Behind the plastic front of a server drive tray, something has to keep radio noise in while letting 0.6 l/s of cooling air through. Measure from the plastic's rear face and the bay floor. The plastic is 107 mm wide, plus a 1.7 bulge on the right; its underside is 0.5 up at the rear face and rises 0.5° towards the front, and its top is recessed to 24.5. Steel side rails, 50.9 each side of centre, run past its rear face up to 21. It has two studs, 3.6 across and 1.5 long, 7.8 up, 41.1 left and 33.7 right of centre. The part must make sprung contact with the bay's roof, 26.6 up, and with a steel deck whose front edge is 2.5 behind the plastic and 15.7 to 16.6 up. Two upright pins, 14.5 and 9.5 forward of the rear face, sit in holes open at the bottom and must not drop out. Light guides pass more than 47.5 right of centre, above 11 up. It goes on without tools; 100,000 a year.

Screen, springs and foot are one piece of 0.3 mm half-hard stainless 304, made in a progressive die.

The wall is a grid of 3.8 mm square holes at 4.4 pitch, so the webs are 0.6 mm, two thicknesses. Two of the holes fit over the studs. The upper right corner is cut back for the light guides.

The top folds forward as a leaf that rises 5° to a crease 27.06 up, so the roof pushes it down by 0.46 mm; the contact force is estimated at 2 to 3 N. The recess in the plastic gives it room to move.

The bottom folds forward by 91°, one degree past square, which narrows the gap under the plastic to about 0.05 mm at its front end. This foot is 17 mm long and covers both pins.

Three fingers are cut from the wall and curl down onto the deck's edge. They lean back by 3.7°, so that the deck pushes them forward by about 0.4 mm; at 0.7° they would only just touch it, without spring force. They leave windows 3.8 wide but about 14 long. The gaps between screen and rails are longer still, about 20, and at least 1.4 wide, so the screening has to be tested.

The model, in FreeCAD:

```python
"""Shield. The wall's front face, which lies on the plastic's rear face, is z = 0, and z points to the rear; y runs down from the leaf's fold, 25.2 above the bay floor."""

import FreeCAD as App
import Part
from FreeCAD import Vector
from math import asin, atan2, cos, degrees, hypot, radians, sin, tan

PLAY = 0.1
HALF = 101.6 / 2 + PLAY
SHEET, CORNER = 0.76, 0.4
RAIL_OUT = HALF + SHEET
FOIL, FOIL_R, FOIL_RELIEF = 0.3, 0.3, 0.6
LEAF_HALF, LEAF_BACK, LEAF_REAR, LEAF_RISE, FOLD_X = RAIL_OUT - FOIL_R, 6, 1.3, 5, (-46, 44.5)
SHIELD_R, CREASE_Y, CREASE, SKIRT_L = 2, -14.5, 16, 0.6
SCREEN_TOP, SCREEN_HALF, SHOULDER, LENS_WAY = 25.2, 49.5, 1.6, (47.3, 14.2)  # the screen is cut back where the lenses pass it
SCREEN_X, SCREEN_HOLE, SCREEN_R, SCREEN_PITCH, SCREEN_GRID, SCREEN_DROP = -1.5, 3.8, 0.6, 4.4, (21, 5), 4.2
FOOT_L, FOOT_FOLD = 17, 91  # the foot lies under the bezel, keeps the pins in and meets the leaf of the tray below
FINGER_COLUMNS, FINGER_W, FINGER_DROP, FINGER_OUT = (5, 10, 15), 2.6, 0.7, 1.2
FINGER_L = 9.1
FINGER_ROWS = 3
FINGER_LEAN = 3.7  # when free; the deck's edge pushes the fingers forward by 0.4
FRONT = -27.5
BOW_R = 380


def outline(corners):
    """A face from corners (x, y) or (x, y, radius)."""
    points = [Vector(c[0], c[1], 0) for c in corners]
    bends = []
    for i, corner in enumerate(corners):
        point = points[i]
        if len(corner) == 2:
            bends.append((point, None, point))
            continue
        radius = corner[2]
        back = (points[i - 1] - point).normalize()
        ahead = (points[(i + 1) % len(points)] - point).normalize()
        half = back.getAngle(ahead) / 2
        reach = radius / tan(half)
        middle = point + (back + ahead).normalize() * (radius / sin(half) - radius)
        bends.append((point + back * reach, middle, point + ahead * reach))
    edges = []
    for i, (start, middle, end) in enumerate(bends):
        edges.append(Part.LineSegment(bends[i - 1][2], start).toShape())
        if middle is not None:
            edges.append(Part.Arc(start, middle, end).toShape())
    return Part.Face(Part.Wire(edges))


def placed(corners, at, turn):
    c, s = cos(radians(turn)), sin(radians(turn))
    return [(at[0] + x * c - y * s, at[1] + x * s + y * c, *r) for x, y, *r in corners]


def flange(start, end, length, radius):
    """A plain flange on the right of the edge from start to end."""
    dx, dy = end[0] - start[0], end[1] - start[1]
    corners = [(0, 0), (0, -length, radius), (hypot(dx, dy), -length, radius), (hypot(dx, dy), 0)]
    return placed(corners, start, degrees(atan2(dy, dx)))


def tab(leg, window, at, turn, slot):
    """A tab that points along turn and the window round it, from their right halves."""
    side = leg[0][1]
    relief = [(0, side), (-slot / 2, side, slot / 3), (-slot / 2, side - slot, slot / 3)]
    return [placed(half + [(x, -y, *r) for x, y, *r in half[::-1]], at, turn) for half in (leg, relief + window)]


def sheet(corners, thick, windows=()):
    """Flat metal with windows."""
    flat = outline(corners).extrude(Vector(0, 0, thick))
    if windows:
        flat = flat.cut([sheet(window, thick) for window in windows])
    return flat


def folded(leg, flat, angle, thick, radius):
    """The flat flange of outline leg with its bend; a positive angle folds up."""
    a, b = Vector(*leg[0], 0), Vector(*leg[-1], 0)
    height = -radius
    if angle > 0:
        a, b, height = b, a, thick + radius
    along, lift, up = b - a, Vector(0, 0, height), Vector(0, 0, thick)
    section = Part.Face(Part.makePolygon([a, b, b + up, a + up, a]))
    bend = section.revolve(a + lift, along, abs(angle))
    return flat.rotated(a + lift, along, abs(angle)).fuse(bend)


def leaf_front():
    """The bowed edge that slopes down from the crease to the bezel."""
    radius = BOW_R - LEAF_BACK
    turn = asin((LEAF_HALF - 2 * SHIELD_R) / radius)
    apex = FRONT + BOW_R - radius / cos(turn)
    end = apex + LEAF_HALF * tan(turn)
    return [(-LEAF_HALF, CREASE_Y), (-LEAF_HALF, end, SHIELD_R), (0, apex, radius), (LEAF_HALF, end, SHIELD_R), (LEAF_HALF, CREASE_Y)]


def leaf_side(x, way):
    """From the fold's end round a rear corner, which stays flat, to the crease."""
    beside, root = x + way * FOIL_RELIEF, -FOIL_RELIEF / 2
    return [(x, 0), (x, root, CORNER / 2), (beside, root, CORNER / 2), (beside, LEAF_REAR, CORNER), (way * LEAF_HALF, LEAF_REAR, CORNER), (way * LEAF_HALF, CREASE_Y)]


def screen_spot(column, row):
    return SCREEN_X + (column - SCREEN_GRID[0] // 2) * SCREEN_PITCH, SCREEN_DROP + row * SCREEN_PITCH


def finger(column):
    """A finger's root, the window that it is cut from, and its leg."""
    half, at = FINGER_W / 2, (screen_spot(column, 0)[0], FINGER_DROP)
    end = screen_spot(column, FINGER_ROWS - 1)[1] + SCREEN_HOLE / 2 - FINGER_DROP
    root, window = tab([(0, -half), (FINGER_OUT, -half)], [(end, -half - FOIL_RELIEF, SCREEN_R)], at, 90, FOIL_RELIEF)
    return root, window, flange(root[1], root[2], FINGER_L, SCREEN_R)


SCREEN_L = SCREEN_TOP - FOIL - FOIL_R
SCREEN = [(FOLD_X[0], 0), (FOLD_X[1], 0), (FOLD_X[1], SHOULDER, CORNER), (LENS_WAY[0], SHOULDER, CORNER), (*LENS_WAY, CORNER), (SCREEN_HALF, LENS_WAY[1], CORNER),
          (SCREEN_HALF, SCREEN_L), (-SCREEN_HALF, SCREEN_L), (-SCREEN_HALF, SHOULDER, CORNER), (FOLD_X[0], SHOULDER, CORNER)]
SCREEN_HOLES = [(column, row) for column in range(SCREEN_GRID[0]) for row in range(SCREEN_GRID[1]) if column not in FINGER_COLUMNS or row >= FINGER_ROWS]
LEAF = leaf_side(FOLD_X[0], -1) + leaf_side(FOLD_X[1], 1)[::-1]
SKIRTS = [flange(*[(way * LEAF_HALF, y) for y in (CREASE_Y + FOIL_RELIEF, 0)][::way], SKIRT_L, CORNER) for way in (-1, 1)]
LEAF_FLANGES = [(leaf_front(), -CREASE), *[(skirt, -90) for skirt in SKIRTS]]
FOOT = flange((SCREEN_HALF, SCREEN_L), (-SCREEN_HALF, SCREEN_L), FOOT_L, SHIELD_R)
FINGERS = [finger(column) for column in FINGER_COLUMNS]
SHIELD_FLANGES = [(LEAF, LEAF_RISE - 90, LEAF_FLANGES), (FOOT, -FOOT_FOLD, []), *[(root, 90, [(leg, FINGER_LEAN - 90)]) for root, _, leg in FINGERS]]


def foil_flange(leg, angle, carried=()):
    flat = sheet(leg, FOIL)
    for each in carried:
        flat = flat.fuse(foil_flange(*each))
    return folded(leg, flat, angle, FOIL, FOIL_R)


hole_half = SCREEN_HOLE / 2
hole = [(x * hole_half, y * hole_half, SCREEN_R) for x, y in ((-1, -1), (1, -1), (1, 1), (-1, 1))]
holes = [placed(hole, screen_spot(*spot), 0) for spot in SCREEN_HOLES]
shield = sheet(SCREEN, FOIL, [window for _, window, _ in FINGERS] + holes)
for each in SHIELD_FLANGES:
    shield = shield.fuse(foil_flange(*each))

result = shield.removeSplitter()
Part.show(result)
```
